The slab that a desk calendar stands on. It carries the calendar's body, gives it weight and holds a pen. Datum: the top face, midway between two M3 studs; x runs along the calendar, y to the back.

- Studs at x = ±15, y = 0 come down through the slab and end 9.5 mm below its top. Each takes a 0.5 mm washer (7 mm across) and a 4 mm lock nut, tightened from below with a 5.5 mm socket. Nothing may stand out underneath.
- A rubber pad 1 mm thick is glued underneath, 3 mm in from the slab's edge, with 13 mm holes round the lock nuts. The calendar stands on it.
- A foot of 43 x 18 mm rests on the top, centred on the datum.
- Turning caps, 32.5 mm across, have their axis 22.5 mm above y = 0.
- Holds a pen 8 to 13 mm thick, in front of the caps.
- 100 N down at x = ±66 mustn't tip it.
- Mass 200 to 350 g, within 180 x 100 mm.
- Indoors, in full view, black.
- 3,000 a year.

The mass window rules out steel and acrylic. At 155 x 85 x 10 mm, aluminium gives 309 g; steel would give about 900 g and acrylic about 136 g. The slab is milled from 6061, polished and anodised black.

The slab ends at x = ±77.5 and the pad it stands on at ±74.5, beyond the 100 N load at 66, so it can't tip. The thickness of 10 mm hides the studs, which end at 9.5. Counterbores 11 mm wide and 6 mm deep admit the socket and leave 4 mm of metal, so the stud passes 1 mm through its lock nut.

The pen groove lies at y = -28 with a radius of 12.5 mm and a depth of 3 mm. Even a 13 mm pen touches only its bottom, and stays 11 mm clear of the caps. The groove runs out at both ends, so the cutter passes straight through. Its lips are rounded to 3 mm and the top edge to 1 mm for the hand. The groove is cut before the top edge is rounded, so the 1 mm round follows the rim down through the groove at both ends of the slab. Cut afterwards, the groove would leave sharp edges there, where a hand lifts the slab and a break of at least 0.3 mm is needed. The front is bowed, from y = -39 at the sides to -60 in the middle.

The part in FreeCAD (millimetres):

```python
"""Base. z = 0 is the underside; the brief's datum, the top face, lies at z = 10."""

import math

import FreeCAD as App
import Part
from FreeCAD import Vector

BASE_W, BASE_T = 155, 10
BASE_BACK = 25
BASE_SIDE, BASE_FRONT = -39, -60  # the ends and the crown of the bow
CORNER_R, EDGE_R, FOOT_CHAMFER = 2, 1, 0.3
GROOVE_Y, GROOVE_R, GROOVE_DEPTH, LIP_R = -28, 12.5, 3, 3
BASE_HOLE_D, CBORE_D, CBORE_DEPTH = 3.4, 11, 6  # takes a 5.5 mm socket
DISC_X = 15
SCREW_PLACES = [(-DISC_X, 0), (DISC_X, 0)]


def groove_cutter():
    """The pen groove with its rounded lips, about the middle of its mouth."""
    centre_y = GROOVE_R - GROOVE_DEPTH
    reach = GROOVE_R + LIP_R
    lip_x = math.sqrt(reach**2 - (centre_y + LIP_R) ** 2)
    # where the lips run into the round of the groove
    touch_x = lip_x * GROOVE_R / reach
    touch_y = centre_y - (centre_y + LIP_R) * GROOVE_R / reach
    # halfway round each lip
    angle = (math.pi / 2 + math.atan2(centre_y + LIP_R, lip_x)) / 2
    mid_x = lip_x - LIP_R * math.cos(angle)
    mid_y = LIP_R * math.sin(angle) - LIP_R
    top = 2 * GROOVE_R

    def point(x, y):
        return Vector(-BASE_W, GROOVE_Y + x, BASE_T + y)

    arcs = [
        Part.Arc(point(-lip_x, 0), point(-mid_x, mid_y), point(-touch_x, touch_y)),
        Part.Arc(point(-touch_x, touch_y), point(0, -GROOVE_DEPTH), point(touch_x, touch_y)),
        Part.Arc(point(touch_x, touch_y), point(mid_x, mid_y), point(lip_x, 0)),
    ]
    mouth = Part.makePolygon(
        [point(lip_x, 0), point(lip_x, top), point(-lip_x, top), point(-lip_x, 0)]
    )
    profile = Part.Wire([arc.toShape() for arc in arcs] + mouth.Edges)
    return Part.Face(profile).extrude(Vector(2 * BASE_W, 0, 0))


half = BASE_W / 2
sides = Part.makePolygon(
    [
        Vector(half, BASE_SIDE, 0),
        Vector(half, BASE_BACK, 0),
        Vector(-half, BASE_BACK, 0),
        Vector(-half, BASE_SIDE, 0),
    ]
)
bow = Part.Arc(
    Vector(-half, BASE_SIDE, 0), Vector(0, BASE_FRONT, 0), Vector(half, BASE_SIDE, 0)
).toShape()
base = Part.Face(Part.Wire(sides.Edges + [bow])).extrude(Vector(0, 0, BASE_T))

corners = [e for e in base.Edges if e.BoundBox.ZLength > BASE_T / 2]
base = base.makeFillet(CORNER_R, corners)
base = base.cut(groove_cutter())

# from the back edge the round runs on along the whole rim, the groove's ends included
back_middle = Vector(0, BASE_BACK, BASE_T)
back_edge = min(base.Edges, key=lambda e: e.CenterOfMass.distanceToPoint(back_middle))
base = base.makeFillet(EDGE_R, [back_edge])

underside = min(base.Faces, key=lambda f: f.CenterOfMass.z)
base = base.makeChamfer(FOOT_CHAMFER, underside.Edges)

for x, y in SCREW_PLACES:
    base = base.cut(Part.makeCylinder(CBORE_D / 2, CBORE_DEPTH, Vector(x, y, 0)))
    base = base.cut(Part.makeCylinder(BASE_HOLE_D / 2, BASE_T, Vector(x, y, 0)))

result = base
Part.show(result)
```
